This cam turns a spectrophotometer's grating: one degree of knob, clockwise from above, for each nanometre from 355 to 655. Yearly need: 1,000.

Datum: knob axis, top of drive plate; x right, y back, z up, mm.

- Follower: 6 mm pin, z 2.5 to 9.5, under a 10 wide, round-ended arm. It swings at radius 48 about (-45.8, 26.5), at asin(0.00062117 x nm) - 22.23 degrees from x, pressed on with 1.3 N.
- Shaft: 8 across, flat at z 13. A clip on it stops the cam at z 17.
- Bush: 15 across, up to z 9.4.
- Friction washer: 20 across, bore 15.3, pushing up with 27 N at z 9; it must hold the setting.
- Dial: underside z 16, bore 13.2, three M3 screws at radius 10.
- Fixed stop pins: 3 across, radius 18, at 19.6 and 60.4 degrees, up to z 2.7. The knob may be forced with 500 N mm.

The follower's law fixes the spiral. I take the pin's centre at each wavelength, turn it back by the knob's angle and step in by the pin's 3 mm radius. The edge then grows from about 15.7 to 25.1 mm over 300 degrees.

I mill the cam from C360 brass, which cuts cleanly and runs well against a steel pin. Spiral, cup and bore are cut in one set-up, so the spiral stays true to the shaft.

The spiral is 5 mm thick and passes 1 mm under the arm. Above it a 26 mm hub clears the arm's end by about 0.6 mm at the shortest wavelength. A 21 mm cup underneath takes the washer. With friction of 0.2 at a mean radius of 9 mm it holds 27 x 0.2 x 9 = 49 N mm. The dial's threads are blind and leave 1.4 mm of brass above that face.

The cam's own stop pin takes 500 / 18 = 28 N. Its hole lies in the wide end of the spiral, since at the narrow end a radius of 18 mm is outside the metal.

The part in OpenSCAD (millimetres):

```openscad
// Cam, as it stands at 450 nm. z = 0 is its underside, 3.5 mm above the top of the drive plate.
// The places and heights below count from the instrument's origin, where the plate's top is at z 84.

$fn = 96;
eps = 0.01;

function radial(r, angle) = r * [cos(angle), sin(angle)];
function turn(v, angle) = [v.x * cos(angle) - v.y * sin(angle), v.x * sin(angle) + v.y * cos(angle)];

PIN_D = 3;
KNOB = [83.5, -70];
FOCAL = 100;
THROW = 65;
FOLD = 30;
LINES = 1200;
ENTRANCE = [-6, -76];
COLLIMATOR = ENTRANCE + radial(FOCAL, 0);
GRATING = COLLIMATOR + radial(THROW, 180 - FOLD);
SHORTEST = 355;
LONGEST = 655;
SET_AT = 450;
SHAFT_D = 8;
BUSH_D = 15;
ARM_L = 48;
ARM_ANGLE = -6;
FOLLOWER_D = 6;
CAM_Z = 87.5;
CAM_T = 5;
HUB_D = 26;
HUB_Z = 94;
CUP_D = 21;
CUP_TOP = 93;
STOP_R = 18;
STOP_ANGLE = 275;
DIAL_BORE = 13;
DIAL_Z = 100;
DIAL_T = 1;
DIAL_SCREWS = [for (a = [60, 180, 300]) radial(10, a)];
DIAL_TAP = 4.8;
DIAL_DRILL = 5.6;
CLIP_Z = DIAL_Z + DIAL_T;
SET_SCREW_Z = (HUB_Z + DIAL_Z) / 2;

// First order, in degrees from the mirror position.
function grating_angle(nm) = asin(nm * LINES / 2e6 / cos(FOLD / 2));

function arm_swing(nm) = grating_angle(nm) - grating_angle(SET_AT);

// Centre of the follower, seen from the turning cam.
function follower(nm) =
    turn(GRATING + radial(ARM_L, ARM_ANGLE + arm_swing(nm)) - KNOB, nm - SET_AT);

// Where the follower touches the cam at this wavelength.
function cam_point(nm) =
    let (along = follower(nm + 0.1) - follower(nm - 0.1))
    follower(nm) + turn(along / norm(along), 90) * FOLLOWER_D / 2;

module cam_outline() {
    offset(r = 1) offset(delta = -1)
        polygon([for (nm = [SHORTEST - 10 : 2 : LONGEST + 10]) cam_point(nm)]);
}

module cam() {
    difference() {
        union() {
            linear_extrude(CAM_T) cam_outline();
            cylinder(d = HUB_D, h = DIAL_Z - CAM_Z);
            cylinder(d = DIAL_BORE, h = CLIP_Z - CAM_Z);
        }
        translate([0, 0, -eps]) {
            cylinder(d = CUP_D, h = CUP_TOP - CAM_Z + eps);
            cylinder(r = BUSH_D / 2 + 0.5, h = HUB_Z - CAM_Z + eps);
            cylinder(d = SHAFT_D, h = CLIP_Z - CAM_Z + 2 * eps);
            translate(radial(STOP_R, STOP_ANGLE))
                cylinder(d = PIN_D, h = CAM_T + 2 * eps);
        }
        // blind, to leave the friction face whole
        for (p = DIAL_SCREWS)
            translate([p.x, p.y, DIAL_Z - CAM_Z]) {
                translate([0, 0, -DIAL_DRILL]) cylinder(r = 1.25, h = DIAL_DRILL);
                translate([0, 0, -DIAL_TAP]) cylinder(r = 1.5, h = DIAL_TAP + eps);
            }
        translate([0, 0, SET_SCREW_Z - CAM_Z])
            rotate([0, 90, 0])
                cylinder(r = 2, h = HUB_D);
    }
}

cam();
```
